At the edge of a drone's frame plate, an upright face must hold the cooling fan and the battery socket, both reached or fed from outside. Heights count from the plate's top, widths from the socket's centre. The fan is 50 mm square with a 47 mm mouth and M3 threads on a 40 mm square, centred 48 mm to the left and 31.5 mm up. The socket's 24 x 12 mm nose lies flat, centred 22.5 mm up, stands 2 mm ahead of its flange and should end flush; its M3 threads are 12 mm above and below. The plate offers M3 threads 36 mm behind the outer face, 67 mm left and 14 mm right. Fingers must not reach the blades, and pulling the plug may take 100 N. Spray mist; 200 a year.

A single bend gives the upright face and a foot for the plate, so this is one laser-cut sheet. Thickness is 2 mm because that brings the socket's nose flush. I take 5052-H32, which bends cleanly at a 2 mm radius, and anodise it.

The face is 97 mm wide. It stands 57 mm high behind the fan and steps down to 42 mm at the socket, so metal goes only where something is mounted. The foot runs 42 mm inward, past the plate's threads.

The grille is cut into the sheet, which saves a separate finger guard: seven upright slots, 4 mm wide with 2 mm bars, leave about 59% of the fan's mouth open. The blades begin 5.3 mm behind the fan's face, so 7.3 mm from the outside, and behind a slot of up to 4 mm ISO 13857 asks for only 2 mm. Six slots of 5 mm would open about 63%, but behind a slot of 4 to 6 mm it asks for 10 mm, which the blades miss by 2.7 mm. So no slot may be cut wider than 4 mm. The socket's opening is 24.6 x 12.6 mm, 0.3 mm clear all round.

A 100 N pull at 22.5 mm height bends the fold with at most 2.3 N m. On 97 x 2 mm that is 35 MPa, far too little to bend it for good.

The part in CadQuery (millimetres):

```python
"""Service panel. Its origin is under its outer face."""

import math
import cadquery as cq

CLEAR = {3: 3.4, 4: 4.5, 6: 6.4}  # clearance holes for M3, M4 and M6
CLAMP_Z = 19.5
INLET = (12, 24)
INLET_BOLT = 12
PANEL_T = 2
PANEL_BEND = 2
PANEL_FOOT = 42
PANEL_FROM, PANEL_STEP, PANEL_TO, PANEL_HIGH, PANEL_LOW = -75, -21, 22, 57, 42
PANEL_BOLTS = [(-36, -67), (-36, 14)]
FAN_BORE = 47
FAN_BOLTS = 40
FAN_AT = -48
GRILLE = (4, 6)  # slot and pitch; through a wider slot a fingertip could reach the blades
FAN_Z = 12
INLET_Z = 3


def panel_foot():
    return (
        cq.Workplane("XY", origin=(-PANEL_FOOT, PANEL_FROM, 0))
        .rect(PANEL_FOOT - PANEL_T - PANEL_BEND, PANEL_TO - PANEL_FROM, centered=False)
        .extrude(PANEL_T)
        .edges("|Z and <X")
        .fillet(4)
        .copyWorkplane(cq.Workplane("XY"))
        .pushPoints(PANEL_BOLTS)
        .circle(CLEAR[3] / 2)
        .cutBlind(PANEL_T)
    )


def panel_wall():
    """As seen from outside, with heights from the foot's underside."""
    knee = PANEL_T + PANEL_BEND
    wall = (
        cq.Workplane("YZ")
        .polyline([(PANEL_FROM, knee), (PANEL_TO, knee), (PANEL_TO, PANEL_LOW), (PANEL_STEP, PANEL_LOW), (PANEL_STEP, PANEL_HIGH), (PANEL_FROM, PANEL_HIGH)])
        .close()
        .extrude(-PANEL_T)
        .edges("|X")
        .filter(lambda e: e.Center().z > knee + 1)
        .fillet(5)
    )

    fan = cq.Workplane("YZ", origin=(0, FAN_AT, CLAMP_Z + FAN_Z))
    for n in range(-3, 4):  # the grille's upright slots
        length = round(2 * math.sqrt((FAN_BORE / 2) ** 2 - (n * GRILLE[1]) ** 2)) - 2
        wall = wall.cut(fan.pushPoints([(n * GRILLE[1], 0)]).slot2D(length, GRILLE[0], 90).extrude(-PANEL_T, combine=False))
    wall = wall.cut(
        fan.rect(FAN_BOLTS, FAN_BOLTS, forConstruction=True)
        .vertices()
        .circle(CLEAR[3] / 2)
        .extrude(-PANEL_T, combine=False)
    )

    inlet = cq.Workplane("YZ", origin=(0, 0, CLAMP_Z + INLET_Z))
    wall = wall.cut(inlet.rect(INLET[1] + 0.6, INLET[0] + 0.6).extrude(-PANEL_T, combine=False).edges("|X").fillet(3.3))
    return wall.cut(
        inlet.pushPoints([(0, -INLET_BOLT), (0, INLET_BOLT)])
        .circle(CLEAR[3] / 2)
        .extrude(-PANEL_T, combine=False)
    )


knee = PANEL_T + PANEL_BEND
bend = (
    cq.Workplane("YZ", origin=(-knee, PANEL_FROM, 0))
    .rect(PANEL_TO - PANEL_FROM, PANEL_T, centered=False)
    .revolve(90, (0, knee, 0), (-1, knee, 0))
)

result = panel_foot().union(bend).union(panel_wall())
```
